Behind the front bumper of a small robot car, one part has to back up the bumper in a crash and hold the charging socket. It stands on a level plate. Datum: the middle of the plate's front edge, top face, in mm.
- M3 screws come up through the plate 4.5 behind the edge at ±36, and 14.5 behind at ±19.
- The bumper's inner face is 14 ahead. A 6 thick foam pad goes between, with 1 of free gap. Bumper ribs stand at ±75.
- The body's charging recess hangs 8 above the plate, 16 to each side, back to 2 behind the edge.
- Barrel socket: M8 × 1 thread, 8 long; nut 13 across flats, 4 high; axis 16.5 up, facing forward. The face its collar seats on is 8 behind the edge.
- Crash force about 155 N, rearward. Plugged in daily. 60 a year.

The crash force runs level, so I print the block in PETG standing on its seat. The knock then runs along the layers and doesn't pull them apart.

Its front face stands 7 mm ahead of the plate's edge, which leaves room for pad and gap. It is 112 wide, clear of the bumper's ribs, and tapers to 48 at the rear to lead the force into the four screws. These hold in heat-set inserts. The height is 7 mm because the recess hangs at 8. A window 8 × 56 saves some plastic.

The socket stands on a wall 3 thick: wall and nut take 7 of the thread's 8 mm. Pushing a plug in bends that wall backward, so two gussets, 2.4 thick, brace it from behind. They stand 19.2 apart, which leaves the nut room to turn.

CAD program (FreeCAD, mm):

```python
"""Nose block. Stands with z = 0 on the plate: a beam behind the bumper, and a wall for the charge socket. Forward is -x, and the plate's front edge lies at x = -132."""

import FreeCAD as App
import Part
from FreeCAD import Vector

SIDES = (-1, 1)
TYRE_D = 65
AXLE_Z = TYRE_D / 2
WALL = 2
BUMPER_FRONT = -148
RECESS_Z = 66
WINDOW_CORNER = 3
PLATE_T, PLATE_CORNER = 2, 4
SPACER_L = 30
FLOOR_TOP = AXLE_Z - SPACER_L / 2
UPPER_Z = FLOOR_TOP + SPACER_L
PAD_GAP = 1
NOSE_PAD_T = 6
NOSE_FRONT = BUMPER_FRONT + WALL + PAD_GAP + NOSE_PAD_T
NOSE_REAR, NOSE_HALF, NOSE_HALF_REAR, NOSE_BEAM, NOSE_H = -113, 56, 24, 6, 7
NOSE_SCREWS = [(x, side * y) for x, y in ((-127.5, 36), (-117.5, 19)) for side in SIDES]
NOSE_WINDOWS = [(-129, 0, 8, 56)]
JACK_X, JACK_WALL, JACK_WALL_HALF, JACK_GUSSET = -124, 3, 12, 2.4
JACK_HOLE = 8.3  # for a 5.5 x 2.1 barrel socket, M8 x 1
INSERT_D = 4
JACK_NUT_AF = 13
EPS = 1e-3

axis = RECESS_Z - UPPER_Z - PLATE_T


def upright_edges(shape):
    """The vertical edges of a plate that is NOSE_H thick."""
    return [e for e in shape.Edges if abs(e.CenterOfMass.z - NOSE_H / 2) < EPS]


half = [(NOSE_FRONT, NOSE_HALF), (NOSE_FRONT + NOSE_BEAM, NOSE_HALF), (NOSE_REAR, NOSE_HALF_REAR)]
plan = [Vector(x, -y, 0) for x, y in half] + [Vector(x, y, 0) for x, y in half[::-1]]
block = Part.Face(Part.makePolygon(plan + plan[:1])).extrude(Vector(0, 0, NOSE_H))
block = block.makeFillet(PLATE_CORNER, [e for e in upright_edges(block) if e.CenterOfMass.x > NOSE_FRONT + EPS])
for x, y in NOSE_SCREWS:
    block = block.cut(Part.makeCylinder(INSERT_D / 2, NOSE_H, Vector(x, y, 0)))
for x, y, length, width in NOSE_WINDOWS:
    window = Part.makeBox(length, width, NOSE_H, Vector(x - length / 2, y - width / 2, 0))
    block = block.cut(window.makeFillet(WINDOW_CORNER, upright_edges(window)))

wall = Part.makeBox(JACK_WALL, 2 * JACK_WALL_HALF, axis + JACK_NUT_AF * 2 / 3, Vector(JACK_X, -JACK_WALL_HALF, 0))
top_corners = [
    e for e in wall.Edges
    if abs(e.CenterOfMass.x - (JACK_X + JACK_WALL / 2)) < EPS
    and abs(e.CenterOfMass.y) > JACK_WALL_HALF - EPS
    and e.CenterOfMass.z > axis
]
wall = wall.makeFillet(WINDOW_CORNER, top_corners)
wall = wall.cut(Part.makeCylinder(JACK_HOLE / 2, JACK_WALL, Vector(JACK_X, 0, axis), Vector(1, 0, 0)))

gussets = []
for side in SIDES:
    y = side * (JACK_WALL_HALF - JACK_GUSSET / 2) - JACK_GUSSET / 2
    profile = Part.makePolygon([
        Vector(JACK_X + JACK_WALL, y, NOSE_H),
        Vector(NOSE_REAR, y, NOSE_H),
        Vector(JACK_X + JACK_WALL, y, axis + JACK_HOLE / 2),
        Vector(JACK_X + JACK_WALL, y, NOSE_H),
    ])
    gussets.append(Part.Face(profile).extrude(Vector(0, JACK_GUSSET, 0)))

result = block.multiFuse([wall] + gussets).removeSplitter()
Part.show(result)
```
